- Closes a flooded reel case toward a dry hull, and carries shaft, gears and motor.
- Datum: reel axis; joint face z = 0, dry side positive, y up.
- Gear room: inside a belt round circles of radius 42.6 at (0, 0), 8.6 at (±16, −43), 15.5 at (37.1, −31.1); 7.5 mm deep. The case's flange reaches 7.6 mm further and takes any joint.
- Shaft Ø8: lip seal 14 × 4 from z 9, bearing 16 × 5 from z 13.5.
- Idler: bore 6.25, at (15.9, −13.4), z 3.2 to 7.2.
- Screw journal Ø4 at (37.1, −31.1), tip z 10.9. Fixed rod Ø4 at (14, −44.5), end z 15.8.
- Gear guard: back at z 2.4, but at z 3 round the idler's axis; holes on that axis and at (−5.6, 31.5), (−26.2, −18.4).
- Motor plate: z 32, Ø2.9 holes at (±20, 10), (±20, −34).
- Loads: 17 N line pull, 0.35 N m.
- 10,000 a year.

One piece should hold every axis, because the gears mesh only if their centres agree. A PC-ABS moulding does that: a tray 7.5 mm deep with a 2.5 mm floor and a 3.5 mm flange.

Eleven 2 mm thread-forming screws close the flange outside a groove 2.6 × 1.5 mm, which squeezes a 2 mm O-ring by a quarter. Two peg holes place lid and case.

The bearing's seat is milled to 15.92 mm after moulding, for a press fit; the seal sits in front of it, on the wet side. The rod is pressed 8.3 mm deep into a blind Ø3.96 mm hole, while the screw's journal turns in Ø4.24 mm. A Ø6.05 mm stub carries the idler.

Four posts, 22 mm tall, hold the motor plate. The motor's torque puts about 3 N on each: 3 × 22 mm on a hollow 6.2 mm post gives 3 MPa. They are cored from the wet side, but 2 mm of plastic stays between core and screw hole, so no water follows the screws.

The part in CadQuery (millimetres):

```python
"""Reel lid. The joint face, z = 0 in the brief, lies at z = 35 here; axes and directions are the same."""

import math
import cadquery as cq

WALL = 2.5
DRAFT = 1
PIN_DRAFT = 0.6
CORNER_R = 1.2
SMALL_R = 0.8
SIDES = (1, -1)
PILOT = {1.7: 1.35, 2: 1.6, 2.5: 2, 3: 2.4}
CLEAR = {1.7: 2, 2: 2.3, 2.5: 2.9}
BOSS = {1.7: 3.8, 2: 4.6, 2.5: 5.6, 3: 6.2}
CASE_AFT = -17
CASE_FACE = 35
CASE_WALL = 2.2
LID_FLANGE = 3.5
LID_INSIDE = 42.5
LID_GROOVE = (2.6, 1.5)
LID_GROOVE_AT = 2.1
CASE_R = 42.6
GEAR_COVER_Z = 35.6
GEAR_COVER = 1.8
MODULE = 0.8
PINION_TEETH = 17
IDLER_TEETH = 35
WHEEL_TEETH = 34
GEAR_Z = 38.2
GEAR_WIDTH = 4
TRAIN_ANGLE = -40
ROD_AT = (14, -44.5)
ROD_LENGTH = 68
NOSE_FIT = 15.92
NOSE_SEAL = 44
NOSE_BEARING = 48.5
PLATE_Z = 67
PLATE_SCREWS = [(s * 20, y) for s in SIDES for y in (10, -34)]
ORIGIN = ((0, 0),)


def tan(degrees):
    return math.tan(math.radians(degrees))


def polar(r, degrees, about=(0, 0)):
    return about[0] + r * math.cos(math.radians(degrees)), about[1] + r * math.sin(math.radians(degrees))


def peg(d, z0, z1, at=ORIGIN, draft=0):
    """Round pegs or holes from z0 to z1: d across at z0, and narrower toward z1 by the draft."""
    long, way = abs(z1 - z0), cq.Vector(0, 0, math.copysign(1, z1 - z0))
    feet = [cq.Vector(x, y, z0) for x, y in at]
    if draft:
        pegs = [cq.Solid.makeCone(d / 2, d / 2 - long * tan(draft), long, foot, way) for foot in feet]
    else:
        pegs = [cq.Solid.makeCylinder(d / 2, long, foot, way) for foot in feet]
    return cq.Workplane("XY").newObject(pegs)


def belt(circles, z, grow=0):
    """The outline, at height z, of a belt round circles (x, y, r), given counter-clockwise."""
    spans = []
    for (x0, y0, r0), (x1, y1, r1) in zip(circles, circles[1:] + circles[:1]):
        spans.append(math.degrees(math.atan2(y1 - y0, x1 - x0) - math.acos((r0 - r1) / math.hypot(x1 - x0, y1 - y0))))
    x, y, r = circles[0]
    outline = cq.Workplane("XY", origin=(0, 0, z)).moveTo(*polar(r + grow, spans[-1], (x, y)))
    for k, (x, y, r) in enumerate(circles):
        come, go, after = spans[k - 1], spans[k], circles[(k + 1) % len(circles)]
        middle, end = [polar(r + grow, come + (go - come) % 360 * t, (x, y)) for t in (0.5, 1)]
        outline = outline.threePointArc(middle, end).lineTo(*polar(after[2] + grow, go, after[:2]))
    return outline.close()


def valleys(part, z):
    """The inside corners round all that stands on the flat face at height z."""
    flat = part.faces("|Z").filter(lambda f: abs(f.Center().z - z) < 0.01).val()
    return part.newObject([edge for wire in flat.innerWires() for edge in wire.Edges()])


IDLER_AT = polar(MODULE * (PINION_TEETH + IDLER_TEETH) / 2, TRAIN_ANGLE)
SCREW_AT = polar(MODULE * (PINION_TEETH + 2 * IDLER_TEETH + WHEEL_TEETH) / 2, TRAIN_ANGLE)
CHIN = [(s * 16, -43) for s in (-1, 1)]
CASE = [(0, 0, CASE_R), *((*c, 8.6) for c in CHIN), (*SCREW_AT, 9.8)]  # the room in the case, at its face
TRAY = [*CASE[:3], (*SCREW_AT, 15.5)]  # the room in the lid, which takes the gears
LID_EDGE, TRAY_SIDE = 5.2, 16  # the screws' distance from the room, and the way that the tray's straight side faces
GEAR_CORNER = [polar(CASE_R + LID_EDGE, TRAY_SIDE, polar(20, TRAY_SIDE - 90)), *(polar(TRAY[3][2] + LID_EDGE, a, SCREW_AT) for a in (TRAY_SIDE, -50))]
WALL_SCREWS = [*(polar(CASE_R + LID_EDGE, TRAY_SIDE + 38 * k) for k in range(6)), *(polar(CASE[1][2] + LID_EDGE, a, c) for a, c in zip((235, 280), CHIN))]
LID_SCREWS = [*WALL_SCREWS, *GEAR_CORNER]
LID_PEGS, GEAR_COVER_SCREWS = [polar(CASE_R + LID_EDGE, a) for a in (35, 187)], [polar(32, a) for a in (100, 215)]
JOURNAL = 4
JOURNAL_AFT = CASE_AFT - 1.2
JOURNAL_FORE = LID_INSIDE + 4.4
END_PLAY = 1
IDLER_STUB = 6
ROD_END = JOURNAL_AFT + END_PLAY + ROD_LENGTH

outside, (wide, deep) = LID_INSIDE + WALL, LID_GROOVE
groove = (
    belt(TRAY, CASE_FACE, LID_GROOVE_AT + wide / 2).extrude(deep)
    .cut(belt(TRAY, CASE_FACE, LID_GROOVE_AT - wide / 2).extrude(deep))
)
tray = (
    belt(TRAY, CASE_FACE).extrude(LID_INSIDE - CASE_FACE, taper=DRAFT)
    .faces(">Z").edges().fillet(SMALL_R)
)

p = (
    belt(TRAY, CASE_FACE, 7.6).extrude(LID_FLANGE, taper=DRAFT)
    .union(belt(TRAY, CASE_FACE, CASE_WALL + 0.4).extrude(outside - CASE_FACE, taper=DRAFT))
    .faces(">Z").edges().fillet(2)
)
p = valleys(p, CASE_FACE + LID_FLANGE).fillet(0.7)  # as much as the screws' heads leave
p = (
    p.union(peg(21, outside, NOSE_BEARING + 5, draft=DRAFT))
    .union(peg(8.4, outside, JOURNAL_FORE + 2, [SCREW_AT], DRAFT))
    .union(peg(8.4, outside, ROD_END + 2, [ROD_AT], DRAFT))
    .union(peg(BOSS[2.5] + 0.6, outside, PLATE_Z, PLATE_SCREWS, 0.8))
)
p = valleys(p, outside).fillet(CORNER_R)
p = p.cut(tray).cut(groove)

# the idler's stub and two posts carry the gear cover
p = (
    p.union(peg(9, LID_INSIDE, GEAR_Z + GEAR_WIDTH + 0.1, [IDLER_AT]))
    .union(peg(IDLER_STUB + 0.05, LID_INSIDE, GEAR_Z - 0.2, [IDLER_AT], PIN_DRAFT))
    .cut(peg(PILOT[2] + 0.05, GEAR_Z - 0.2, outside - 1.5, [IDLER_AT], PIN_DRAFT))
    .union(peg(BOSS[2], LID_INSIDE, GEAR_COVER_Z + GEAR_COVER, GEAR_COVER_SCREWS, DRAFT))
    .cut(peg(PILOT[2] + 0.05, GEAR_COVER_Z + GEAR_COVER, outside - 1.5, GEAR_COVER_SCREWS, PIN_DRAFT))
)

# lip seal 8 x 14 x 4, bearing 688
nose = (
    cq.Workplane("XZ")
    .polyline([
        (0, LID_INSIDE),
        (4.6, LID_INSIDE),
        (4.6, NOSE_SEAL),
        (6.96, NOSE_SEAL),
        (7.04, NOSE_BEARING),
        (NOSE_FIT / 2, NOSE_BEARING),
        (NOSE_FIT / 2, NOSE_BEARING + 3.8),
        (8.3, NOSE_BEARING + 5),
        (0, NOSE_BEARING + 5),
    ])
    .close()
    .revolve(360, (0, 0, 0), (0, 1, 0))
)
p = p.cut(nose)

# the traverse screw runs in its seat, and the rod is pressed home in a deep one
p = (
    p.cut(peg(JOURNAL + 1, LID_INSIDE, LID_INSIDE + 0.6, [SCREW_AT, ROD_AT], 45))
    .cut(peg(JOURNAL + 0.24, LID_INSIDE, JOURNAL_FORE, [SCREW_AT], PIN_DRAFT))
    .cut(peg(JOURNAL - 0.04, LID_INSIDE, ROD_END, [ROD_AT]))
    .cut(peg(PILOT[2.5] + 0.1, PLATE_Z, PLATE_Z - 10, PLATE_SCREWS, PIN_DRAFT))
    .cut(peg(3, LID_INSIDE, PLATE_Z - 12, PLATE_SCREWS, PIN_DRAFT))
    .cut(peg(CLEAR[2], CASE_FACE, outside, LID_SCREWS))
    .cut(peg(2.5, CASE_FACE, outside, LID_PEGS))
)

result = p
```
